- Hangs a belt-drive stepper under the deck of a wafer pre-aligner and lets the belt be tensioned. 150 a year.
- Datum: motor's axis, y toward the rear; z = 0 is the lower end of four M4 spacers, 7 across flats, at x = -47 and -29, y = 3 and 14.
- Motor: NEMA 17, 42 square, 0.31 kg, hanging below. Pilot 22, M3 threads on a 31 square, shaft 22 long.
- Its pulley, 16 across, reaches from z = 1 to 16.7 and must sit on the shaft.
- The driven spindle is at (-45.9, -45.9). The motor must shift at least 0.8 each way along that line.
- The belt drives with up to 63 N, at z = 12; its tension comes on top.
- The rear wall's inner face is at y = 23.6; a service window there gives access to the screws from below.

The motor needs a true bore for its pilot, square to the face, so the plate is milled from aluminium, with bore, holes and slots in one part. It is 4 thick: the 22 shaft then reaches z = 18, right through the pulley's bore.

The 22 bore centres the motor, and four 3.4 holes on a 31 square take its screws from above.

All four spacers stand to one side, near the window, so the plate reaches out to them as a tongue, to x = -54. The holes there are slots, 4.5 wide with 2 of travel, cut at 45 degrees. They point along the line to the spindle, so the motor moves 1 each way and the belt tightens without going askew.

To the rear the plate ends at y = 21, level with the motor's side. At full travel it comes to 21.7 and still clears the wall by 1.9. One front corner is cut off obliquely.

The part in FreeCAD (millimetres):

```python
"""Motor plate. Here z = 0 is its underside, on the motor's face, 4 below the spacers' ends."""

import FreeCAD as App
import Part
from FreeCAD import Vector

EDGE = 0.4
CLEAR = {2: 2.4, 2.5: 2.9, 3: 3.4, 4: 4.5}
BELT_ANGLE = 45
MOTORS = {"Rotation": (42, 40, 31, 22), "Lift": (35, 34, 26, 20)}  # NEMA 17 and 14: square, length, screws apart, shaft
MOTOR_PILOT = 22
MOTOR_PLATE_T = 4
TENSION = 2
MOTOR_POSTS = [(x, y) for x in (-29, -47) for y in (14, 3)]  # all at the service window, and outside the belt's loop
MOTOR_PLATE = [(21, 21), (-54, 21), (-54, -4), (-21, -21), (21, -21)]


def square(side, x=0, y=0):
    return [(x + i * side / 2, y + j * side / 2) for i in (-1, 1) for j in (-1, 1)]


def fit_bore(d, depth):
    """An H7 bore with its lead-in."""
    lead_in = Part.makeCone(d / 2 + EDGE, d / 2, EDGE)
    bore = Part.makeCylinder(d / 2, depth - EDGE, Vector(0, 0, EDGE))
    return lead_in.fuse(bore)


def slot(length, d, depth):
    """A slot along x, with its arcs' centres the given length apart."""
    c, r = length / 2, d / 2
    wire = Part.Wire([
        Part.LineSegment(Vector(-c, -r, 0), Vector(c, -r, 0)).toShape(),
        Part.Arc(Vector(c, -r, 0), Vector(c + r, 0, 0), Vector(c, r, 0)).toShape(),
        Part.LineSegment(Vector(c, r, 0), Vector(-c, r, 0)).toShape(),
        Part.Arc(Vector(-c, r, 0), Vector(-c - r, 0, 0), Vector(-c, -r, 0)).toShape(),
    ])
    return Part.Face(wire).extrude(Vector(0, 0, depth))


outline = Part.makePolygon([Vector(x, y, 0) for x, y in MOTOR_PLATE + MOTOR_PLATE[:1]])
part = Part.Face(outline).extrude(Vector(0, 0, MOTOR_PLATE_T))
corners = [e for e in part.Edges if abs(e.CenterOfMass.z - MOTOR_PLATE_T / 2) < 0.01]
part = part.makeFillet(4, corners)

part = part.cut(fit_bore(MOTOR_PILOT, MOTOR_PLATE_T))  # NEMA 17
for x, y in square(MOTORS["Rotation"][2]):
    part = part.cut(Part.makeCylinder(CLEAR[3] / 2, MOTOR_PLATE_T, Vector(x, y, 0)))

# the slots set the belt's tension
for x, y in MOTOR_POSTS:
    post = slot(TENSION, CLEAR[4], MOTOR_PLATE_T)
    post.Placement = App.Placement(Vector(x, y, 0), App.Rotation(Vector(0, 0, 1), BELT_ANGLE))
    part = part.cut(post)

result = part
Part.show(result)
```
